The frame of a humanoid's torso carries everything above the waist. Places are in mm from the waist output's centre: x left, y back, z up. That output has a 20 mm pilot, a 4 mm dowel and six M5 on 38 mm, and gives 88 N m. Shoulder drives, 60 mm across and 53 mm long, have output centres at (±100, 0, 279), rise 16° outward and give 25 N m each. A battery slides in from the left and fills y −45 to 35, z 108 to 228. The neck needs four M4 at (±34, ±16, 312) and two 4 mm dowels at (±34, 0, 312). M6 threads for accessories face forward at (±31.2, −57, 296) and (±32.25, −62, 101.8), and back at (±83.6, 42, 279) and (±60.45, 57, 104.4). A 92 × 60 mm board goes below the battery and a 100 × 72 mm computer behind it. Two 40 mm blowers, a brake resistor, a speaker, an inertial sensor, the battery's socket and three covers are screwed on too, the back cover by the rear M6. Indoors; 1,500 a year.

So many faces at odd angles would otherwise need several joined parts. One investment casting in A356 holds them all, and the seats are machined from it.

The battery's box is the backbone. It must stay open on the left, so its front is closed to carry the waist's torque. Front and back walls stand about 85 mm apart and share 88 N m as a couple of 1.0 kN. The front is 2.7 mm thick over most of its width and sees about 3 MPa in shear.

Below and above the box the frame is open for the board, the looms and the shoulder drives. The drives sit in barrels 67 mm across. The lower M6 bosses run on as bars under the battery, from front to back, so a pull on a bracket reaches both walls. Posts carry the board and the computer. A 50 mm way up the middle lets a long driver down to the waist screws. The battery then shuts it from z 108 to 228, so looms and air go round the box; only at the deck does the way pass cables, to the neck.

The model, in CadQuery:

```python
"""Torso frame."""

import math
import cadquery as cq

Y, Z = cq.Vector(0, 1, 0), cq.Vector(0, 0, 1)
X = cq.Vector(1, 0, 0)


def facing(origin, z):
    """A plane at origin whose z points the given way."""
    z = cq.Vector(z).normalized()
    y = Y if abs(z.z) > 0.9 else Z
    return cq.Plane(origin, y.cross(z), z)


SHOULDER_TILT = 16
SLIP = 0.05
LEAD_IN = 0.4
DOWEL = 4
DOWEL_GRIP = 6
PITCH = {2.5: 0.45, 3: 0.5, 4: 0.7, 6: 1.0}
CLEAR = {2.5: 2.9, 3: 3.4, 5: 5.5}

# the waist's drive
LARGE_WALL = 5  # of the link in front of the housing
LARGE_PILOT = 20
LARGE_DOWEL = 4
LARGE_BOLT = (5, 38)  # output screws: thread, circle

# the shoulders' drives
MEDIUM_D = 60  # housing
MEDIUM_BARREL = 67  # the link round it
MEDIUM_END = -53
MEDIUM_MOUNT = 2.5  # thread of the screws in the housing
MEDIUM_CIRCLE = 55  # of the housing's screws and dowels
MEDIUM_WINDOW = 45  # in the cap


def outline(points):
    """A sketch through corners (u, v) or (u, v, radius)."""
    corners = [p[:2] for p in points]
    sketch = cq.Sketch().polygon([*corners, corners[0]])
    for p in points:
        if len(p) > 2:
            corner = cq.selectors.NearestToPointSelector((p[0], p[1], 0))
            sketch = sketch.vertices(corner).fillet(p[2]).reset()
    return sketch


def both_sides(half):
    """Corners of an outline that is symmetric about u = 0."""
    return [*half, *((-p[0], *p[1:]) for p in half[::-1] if p[0])]


def across_y(y):
    """Workplane with u = x and v = z; it extrudes forward."""
    return cq.Workplane("XZ", origin=(0, y, 0))


def turned(place, points, side):
    """Cutters at points of a place, with a half section through corners (diameter, z)."""
    section = [(0, side[0][1]), *((d / 2, z) for d, z in side), (0, side[-1][1])]
    tool = cq.Workplane("XZ").polyline(section).close().revolve(360, (0, 0, 0), (0, 1, 0)).val()
    return cq.Workplane(place).pushPoints(points).eachpoint(lambda loc: tool.moved(loc), True)


def seat_bore(place, d, top, bottom):
    return turned(place, [(0, 0)], [(d + 2 * LEAD_IN, top), (d, top - LEAD_IN), (d, bottom)])


def ream(place, points, d, depth):
    return turned(place, points, [
        (d + 2 * LEAD_IN, 0), (d, -LEAD_IN), (d, -depth),
        (d - 0.2, -depth), (d - 0.2, -depth - 0.6), (0.2, -depth - 0.48 - 0.3 * d),
    ])


def tight(place, points, d, depth):
    """Reamed holes that grip a dowel."""
    return ream(place, points, d - 0.02, depth)


def easy(place, points, d, depth):
    """Reamed holes that slip over a dowel."""
    return ream(place, points, d + SLIP, depth + 0.5)


def tap(place, points, d, depth):
    core = d - PITCH[d]
    return turned(place, points, [(d, 0), (d, -depth), (core, -depth), (core, -depth - 2 * PITCH[d])])


REAR_GRIP = 2.5  # floor under the heads of a drive's rear screws
SENSOR_HOLES = [(-9, 0), (9, 0)]
POST_GRIP = 3
TILT = math.radians(SHOULDER_TILT)
SHOULDER_SEATS = [facing((side * 100, 0, 279), (side * math.cos(TILT), 0, math.sin(TILT))) for side in (1, -1)]
CHEST_ROW, BACK_ROW = 296, 279
# place, distance between the two screws, length of their posts
CHEST_M6 = [(facing((0, -57, CHEST_ROW), -Y), 62.4, 17), (facing((0, -62, CHEST_ROW - 194.2), -Y), 64.5, 100)]
BACK_M6 = [(facing((0, 42, BACK_ROW), Y), 167.2, 12), (facing((0, 57, BACK_ROW - 174.6), Y), 120.9, 107)]
# tips of the chest cover's bosses
CHEST_UPPER, CHEST_UPPER_HOLES = facing((0, -58, 252), Y), [(-28, 0), (28, 0)]
CHEST_LOWER, CHEST_LOWER_HOLES = facing((0, -50, 90), Y), [(-52, 0), (52, 0)]
BAY = (-45, 35, 108, 228)  # the battery's section: y0, y1, z0, z1
FRAME_SIDE, FRAME_FRONT, FRAME_WEB, FRAME_WALL, DECK = 78, -50, 37, 4, 312
BOARD_POST = 5
POWER_HOLES = [(x, y) for x in (-41, 41) for y in (-25, 25)]
POWER_PLACE = facing((0, FRAME_WEB - BOARD_POST, 64), -Y)
COMPUTER_HOLES = [(x, y) for x in (-45, 45) for y in (-31, 31)]
COMPUTER_PLACE = facing((0, FRAME_WEB + FRAME_WALL + 4, 192), Y)
FAN, FAN_HOLES, FAN_POST, BAFFLE = (40, 15), [(-17, -17), (17, 17)], 7, 152
FAN_PLACES = [facing((x, FRAME_WEB + FRAME_WALL + FAN_POST, BAFFLE + 2 - FAN[0] / 2), Y) for x in (-21, 21)]
BRAKE_PLACE, BRAKE_HOLES = facing((-20, FRAME_WEB + FRAME_WALL, 68), Y), [(-10.7, -19.85), (10.7, 19.85)]
TORSO_SENSOR = facing((0.5 - FRAME_SIDE, 18, 122), -X)
SPEAKER_PLACE, SPEAKER_HOLES = facing((0, -42, 280), -Y), [(0, -24), (0, 24)]
SOCKET_PLACE, SOCKET_HOLES = facing((-FRAME_SIDE, -5, 190), -X), [(0, -18), (0, 18)]
BATTERY_LEAD = facing((-72.9, -5, 90), (-35, 0, -12))
BATTERY_HOLE = 12
LATCH = 58  # the x of the edge that holds the battery
NECK_PLACE = facing((0, 0, DECK), Z)
NECK_BOLTS = [(x, y) for x in (-34, 34) for y in (-16, 16)]
NECK_DOWELS = [(x, 0) for x, _ in NECK_BOLTS[::2]]
WAIST_PLACE = facing((0, 0, 0), -Z)
WAIST_COVER_SCREWS = [(x, y) for x in (-34, 34) for y in (-28, 28)]
# place, holes, depth of thread
FRAME_POSTS = [
    (POWER_PLACE, POWER_HOLES, 11.5),
    (COMPUTER_PLACE, COMPUTER_HOLES, 11.5),
    *((place, FAN_HOLES, 7) for place in FAN_PLACES),
]

y0, y1, z0, z1 = BAY
back, inner = FRAME_WEB + FRAME_WALL, FRAME_SIDE - FRAME_WALL

# casting
frame = (
    across_y(back)
    .placeSketch(outline(both_sides([(42, 0, 4), (FRAME_SIDE, z0 - 3, 10), (FRAME_SIDE, 268), (56, 285), (50, DECK, 3)])))
    .extrude(back - FRAME_FRONT)
)
frame = frame.intersect(
    cq.Workplane("YZ", origin=(-90, 0, 0))
    .polyline([(-34, 0), (FRAME_FRONT, 80), (FRAME_FRONT, 236), (-42, 240), (-42, DECK), (30, DECK), (back, 270), (back, 28), (34, 0)])
    .close()
    .extrude(180)
)

# power bay
frame = frame.cut(
    across_y(60).placeSketch(outline(both_sides([(39.5, LARGE_WALL, 4), (inner - 1, z0 - 4, 4)]))).extrude(120)
)
# shoulder bay
frame = frame.cut(
    across_y(60)
    .placeSketch(outline(both_sides([(inner, z1 + 4, 3), (inner, 262), (44, 280), (44, DECK - 6, 3)])))
    .extrude(120)
)
# the battery's box is closed in front, to carry the waist's torque
frame = frame.cut(
    across_y(FRAME_FRONT + 2)
    .placeSketch(outline(both_sides([(inner - 10, z0 + 8, 10), (inner - 10, z1 - 8, 10)])))
    .extrude(5)
)
# web for the power board
frame = frame.union(
    across_y(back)
    .placeSketch(outline(both_sides([(50, 30), (67, 80), (45.5, 80, 3), (45.5, z0 - 2)])))
    .extrude(FRAME_WALL)
)
# baffle between the back wall and the blowers, with a gap for leads
for x0, x1 in ((-41.5, -9), (4.5, 41.5)):
    frame = frame.union(
        cq.Workplane("XY", origin=(x0, FRAME_WEB, BAFFLE - 1.5))
        .box(x1 - x0, FRAME_WALL + FAN_POST - 0.3, 3, centered=False)
    )
# web for the speaker, over the looms
frame = frame.union(
    across_y(-38)
    .placeSketch(outline(both_sides([(16, z1 + 14, 3), (16, z1 + 2), (36, z1 + 2), (36, DECK - 2)])))
    .extrude(4)
)

# drums round the shoulder drives
for seat in SHOULDER_SEATS:
    frame = frame.union(
        cq.Workplane(seat)
        .workplane(offset=MEDIUM_END - REAR_GRIP)
        .circle(MEDIUM_BARREL / 2)
        .extrude(-1 - MEDIUM_END + REAR_GRIP)
        .edges("%CIRCLE")
        .fillet(1.0)
    )

# posts
for place, width, length in CHEST_M6 + BACK_M6:
    frame = frame.union(cq.Workplane(place).pushPoints([(-width / 2, 0), (width / 2, 0)]).circle(6).extrude(-length))
for place, holes, _ in FRAME_POSTS:
    length = abs(place.origin.y - FRAME_WEB - FRAME_WALL / 2)
    frame = frame.union(cq.Workplane(place).pushPoints(holes).circle(4).extrude(-length))
frame = frame.union(cq.Workplane(CHEST_UPPER).pushPoints(CHEST_UPPER_HOLES).circle(5.5).extrude(18))
frame = frame.cut(
    cq.Workplane(CHEST_UPPER).workplane(offset=POST_GRIP).pushPoints(CHEST_UPPER_HOLES).circle(3.2).extrude(21 - POST_GRIP)
)
frame = frame.union(
    cq.Workplane(CHEST_LOWER).pushPoints([(x, 5) for x, _ in CHEST_LOWER_HOLES]).rect(12, 22).extrude(POST_GRIP)
)

# battery bay
play = 0.3
frame = frame.cut(
    cq.Workplane("YZ", origin=(FRAME_WALL - FRAME_SIDE, 0, 0))
    .placeSketch(outline([(y0 - play, z0, 4), (y1 + play, z0, 4), (y1 + play, z1 + 2 * play, 4), (y0 - play, z1 + 2 * play, 4)]))
    .extrude(300)
)
# for the battery's latch
frame = frame.cut(
    cq.Workplane("XZ", origin=(LATCH - 5, y0, (z0 + z1) / 2)).rect(10, 26).extrude(10).edges("|Y").fillet(2)
)
# way for the driver of the waist screws and, through the deck, for the neck's cables
frame = frame.cut(cq.Workplane("XY", origin=(0, 0, 20)).circle(25).extrude(DECK + 1 - 20))

# seats of the drives
frame = frame.cut(seat_bore(WAIST_PLACE, LARGE_PILOT, 0, -LARGE_WALL - 0.5))
for seat in SHOULDER_SEATS:
    frame = frame.cut(seat_bore(seat, MEDIUM_D, -1, MEDIUM_END))

# dowel hole and screw holes for the waist's flange
frame = frame.cut(easy(WAIST_PLACE, [(0, LARGE_BOLT[1] / 2)], LARGE_DOWEL, LARGE_WALL))
frame = frame.cut(
    cq.Workplane(WAIST_PLACE)
    .polarArray(LARGE_BOLT[1] / 2, 0, 360, 6)
    .circle(CLEAR[LARGE_BOLT[0]] / 2)
    .extrude(-LARGE_WALL - 0.5)
)

# window, screw holes and dowel holes behind each shoulder drive
for seat in SHOULDER_SEATS:
    rear = cq.Workplane(seat).workplane(offset=MEDIUM_END).plane
    frame = frame.cut(cq.Workplane(rear).circle(MEDIUM_WINDOW / 2).extrude(-REAR_GRIP - 0.5))
    frame = frame.cut(
        cq.Workplane(rear)
        .polarArray(MEDIUM_CIRCLE / 2, 45, 360, 4)
        .circle(CLEAR[MEDIUM_MOUNT] / 2)
        .extrude(-REAR_GRIP - 0.5)
    )
    frame = frame.cut(easy(rear, [(0, MEDIUM_CIRCLE / 2), (0, -MEDIUM_CIRCLE / 2)], MEDIUM_MOUNT, REAR_GRIP))

# threads
for place, width, _ in CHEST_M6 + BACK_M6:
    frame = frame.cut(tap(place, [(-width / 2, 0), (width / 2, 0)], 6, 9))
for place, holes, depth in FRAME_POSTS:
    frame = frame.cut(tap(place, holes, 3, depth))
for place, holes in ((SPEAKER_PLACE, SPEAKER_HOLES), (SOCKET_PLACE, SOCKET_HOLES), (BRAKE_PLACE, BRAKE_HOLES)):
    frame = frame.cut(tap(place, holes, 3, 5.5))
frame = frame.cut(tap(NECK_PLACE, NECK_BOLTS, 4, 8))
frame = frame.cut(tight(NECK_PLACE, NECK_DOWELS, DOWEL, DOWEL_GRIP + 0.5))

# an inertial sensor is screwed down on two spot faces, which lie 0.5 under the cast skin
frame = frame.cut(cq.Workplane(TORSO_SENSOR).pushPoints(SENSOR_HOLES).circle(3.5).extrude(0.5))
frame = frame.cut(tap(TORSO_SENSOR, SENSOR_HOLES, 2.5, 5))

# covers
for place, holes in ((CHEST_UPPER, CHEST_UPPER_HOLES), (CHEST_LOWER, CHEST_LOWER_HOLES)):
    frame = frame.cut(cq.Workplane(place).pushPoints(holes).circle(CLEAR[3] / 2).extrude(POST_GRIP + 0.5))
frame = frame.cut(tap(WAIST_PLACE, WAIST_COVER_SCREWS, 3, LARGE_WALL + 1.5))

# socket and battery lead
frame = frame.cut(cq.Workplane(SOCKET_PLACE).circle(10).extrude(-FRAME_WALL - 0.5))
frame = frame.cut(cq.Workplane(BATTERY_LEAD).circle(BATTERY_HOLE / 2).extrude(-5.5))

result = frame
```
